Charging contacts sit on an insulating block, 170 x 96 mm, outside the tail of an outdoor robot. Behind the block the tail has a window of 120 x 70 mm with 6 mm corners, and water must not get in there.
- Both faces are flat. Metal spacers hold them 1 mm apart.
- The spacers are 8 mm in diameter and sit at the block's four screws, on a 152 x 78 mm rectangle centred on the window. The screws run through the tail into open clinch nuts, and threadlocker seals their threads.
- Nuts and cable lugs stand inside the window and must stay free.
- Protection is IP54: dust and splashes, no pressure.
- 120 a year, plus spares.

The gap is fixed at 1 mm and there is only splash water, so a soft closed-cell sponge does it, of EPDM, which stands sun and weather; solid rubber would need far more clamping force. I choose sheet 1.5 mm thick. The gap squeezes it by a third, which closes small unevenness without bowing the block between its screws.

The ring is 6 mm wide. Its inside, 122 x 72 mm, stays 1 mm clear of the window's edge, so nothing hangs into the opening. Its outside, 134 x 84 mm, ends 5 mm short of the spacers at the sides. The screws therefore lie outside the seal, and the ring needs no holes. It is cut in one piece with rounded corners, since a joint in a cord would be the first place to leak.

The model, in OpenSCAD:

```openscad
// Contact gasket.

$fn = 96;

SPONGE = 1.5;
CONTACT_WINDOW = [120, 70];

eps = 0.01;

module slab(size, z0, z1, radius) {
    translate([0, 0, z0])
        linear_extrude(z1 - z0)
            offset(r = radius)
                square([size[0] - 2 * radius, size[1] - 2 * radius], center = true);
}

module contact_gasket() {
    difference() {
        slab([for (v = CONTACT_WINDOW) v + 14], 0, SPONGE, 8);
        slab([for (v = CONTACT_WINDOW) v + 2], -eps, SPONGE + eps, 6);
    }
}

contact_gasket();
```
